Please design the lower track roller for a toy excavator. There are 16 in a model, so 320,000 a year.

It runs on the inside of a soft belt, whose face is 5.02 mm from the roller's axis. Two rows of guide lugs stand 2.8 mm up from the belt, between 7.3 and 11.6 mm either side of its middle. The roller must pass between and over them.

Its ends turn in moulded ABS sockets, 3.2 mm at the bottom, that begin 12.3 mm from the middle. The outer one is 15.8 mm deep from the middle, the inner one 21.2. At assembly all rollers are put into the inner sockets first and have to stand by themselves until the outer frame goes on.

If the model tips onto one track, two rollers may take its 24 N. Sand gets in, and nobody will oil it.

Acetal runs dry on ABS, so roller and axle can be one moulding with no steel pin. At this number that saves a part and a fitting step sixteen times per model.

Two 10 mm flanges run on the belt. They end 6.8 mm from the middle, 0.5 mm short of the lugs. Between and beyond them the core is 3.9 mm thick, which clears the lug tips by 0.27 mm.

The 3 mm journals differ in length. The outer one ends at 15.6 mm; the inner one runs to 21, so 8.7 mm of it sits in the deep socket and keeps the roller upright. Both have 0.6 mm chamfers to find their holes.

With 12 N on a roller, each end takes 6 N at a lever of about 8.5 mm: 51 N mm, or 9 MPa in the core. The mould parts along the axis, so the flanges need no slides.

The model, in CadQuery:

```python
"""Roller."""

import cadquery as cq

ROLLER_R, ROLLER_HALF, JOURNAL_D, JOURNAL_END = 5.0, 6.8, 3.0, 15.6
ROLLER_SEAT, LONG_JOURNAL_END = 12.3, 21.0  # the inner frame's long sockets stand the rollers upright until the outer frame is on

inner_end = LONG_JOURNAL_END
shoulder = ROLLER_SEAT - 0.3

roller = cq.Workplane("XY", origin=(0, 0, -shoulder)).circle(3.9 / 2).extrude(2 * shoulder)

for side, end in zip((-1, 1), (inner_end, JOURNAL_END)):
    disc = (
        cq.Workplane("XY", origin=(0, 0, side * (ROLLER_HALF - 2.8)))
        .circle(ROLLER_R)
        .extrude(side * 2.8)
    )
    journal = (
        cq.Workplane("XY", origin=(0, 0, side * shoulder))
        .circle(JOURNAL_D / 2)
        .extrude(side * (end - shoulder))
        .faces(">Z" if side > 0 else "<Z")
        .edges()
        .chamfer(0.6)
    )
    roller = roller.union(disc).union(journal)

result = roller
```
